- The single upright of a bench press. The pressing head slides on it to set the height and is then clamped.
- Heights are from the column's foot.
- Foot: in a 30 H7 socket, 40 deep. An M8 screw from the right, at height 16, must keep the column from turning and lifting.
- Head: its 30 H7 bore is 46.5 long, and the bore's lower end travels from 153 to 243.
- A 5 mm pin in the head's left side reaches 3 mm inside the 30 mm outline, 39.5 above the bore's lower end. It must stop the head at its lowest place.
- Top: a plate is held by two M6 screws, 8 mm right and 4 mm left of the axis. It must clear the head.
- Load: 1,962 N upward on the head, 115 mm in front of the axis.
- Workshop dust, and oil now and then. 3,000 a year.

Bending governs: 1,962 N × 115 mm is 226 N·m, or 85 MPa in a 30 mm bar, which C45 carries easily. The bar is turned, hard chromed against wear and rust, and then ground to 29.98 over the chrome, so that it slides by hand in both bores.

The head's bore reaches 289.5 at its highest, so the column is 290 long. A keyway, 6 wide and 3.5 deep, runs down from the top and ends at 190. There the pin, with its axis at 192.5, lands on it. The keyway is on the left, where the load in front causes hardly any bending stress.

On the right, at height 16, a flat-bottomed seat of 8.5 takes the screw's end 6 mm deep. The top has two M6 threads, 12 deep. Both ends are chamfered by 1 mm to enter the bores.

The part in build123d (millimetres):

```python
"""Column."""

import math
from build123d import *

M6 = (6, 1)
END_CHAMFER = 1
LOCK_SCREW_Z = 22
SOCKET_Z = 6
COLUMN_D, COLUMN_Y, COLUMN_TOP = 30, 115, 296
COLUMN_L = COLUMN_TOP - SOCKET_Z
COLUMN_PLAY = 0.02  # 30 H7/g6 in base and arm: it slides and turns by hand until it is clamped
COLUMN_R = (COLUMN_D - COLUMN_PLAY) / 2
LOCK_SEAT_D, LOCK_SEAT_X = 8.5, 9  # the lock screw's end enters the column, which then can't lift or turn
TOP_SCREW_XS = (-8, 4)
TOP_SCREW_DEPTH = 12
LIFT_X = -54
LIFT_Y = COLUMN_Y
LIFT_DOWN = 45
LIFT_ANGLE = math.degrees(math.atan2(LIFT_Y - COLUMN_Y, LIFT_X))
ARM_TOP = 239
STOP_PIN_D = 5
STOP_PIN_Z = 4.5
KEYWAY_W, KEYWAY_DEPTH, KEYWAY_END = 6, 3.5, ARM_TOP + STOP_PIN_Z - STOP_PIN_D / 2 - LIFT_DOWN - SOCKET_Z
FOOT = (Align.CENTER, Align.CENTER, Align.MIN)
RIGHT = (1, 0, 0)
LEFT = (-1, 0, 0)
UP = (0, 0, 1)
DOWN = (0, 0, -1)


def toward(origin, way, x_way=None):
    """A place whose z points along way."""
    return Plane(origin, x_dir=x_way, z_dir=way).location


def boss(d, origin, way, length, mode=Mode.ADD):
    with Locations(toward(origin, way)):
        Cylinder(d / 2, length, align=FOOT, mode=mode)


def drill(d, origin, way, depth):
    boss(d, origin, way, depth, Mode.SUBTRACT)


def tap_drill(thread):
    """Stock drills go in tenths up to 13, and in halves above."""
    core = thread[0] - thread[1]
    return round(core, 1) if core < 13 else math.floor(2 * core) / 2


def tap(thread, origin, way, depth, run_out=None):
    """A thread at its major diameter, and the tap drill's hole beyond it."""
    d, pitch = thread
    drill(tap_drill(thread), origin, way, depth + (3 * pitch if run_out is None else run_out))
    drill(d, origin, way, depth)


def rim_at(part, z):
    """The widest round edge at a height."""
    return part.edges().filter_by(GeomType.CIRCLE).filter_by_position(Axis.Z, z - 0.01, z + 0.01).sort_by(SortBy.RADIUS)[-1]


with BuildPart() as part:
    Cylinder(COLUMN_R, COLUMN_L, align=FOOT)
    chamfer([rim_at(part, 0), rim_at(part, COLUMN_L)], END_CHAMFER)
    drill(LOCK_SEAT_D, (LOCK_SEAT_X, 0, LOCK_SCREW_Z - SOCKET_Z), RIGHT, COLUMN_D)
    with BuildSketch(Plane((KEYWAY_DEPTH - COLUMN_D / 2, 0, COLUMN_L), x_dir=UP, z_dir=LEFT)):  # on the side that pressing doesn't stress
        SlotOverall(2 * (COLUMN_L - KEYWAY_END), KEYWAY_W)
    extrude(amount=KEYWAY_DEPTH, mode=Mode.SUBTRACT)
    with Locations(Rot(0, 0, LIFT_ANGLE)):
        for x in TOP_SCREW_XS:
            tap(M6, (x, 0, COLUMN_L), DOWN, TOP_SCREW_DEPTH)

result = part.part
```
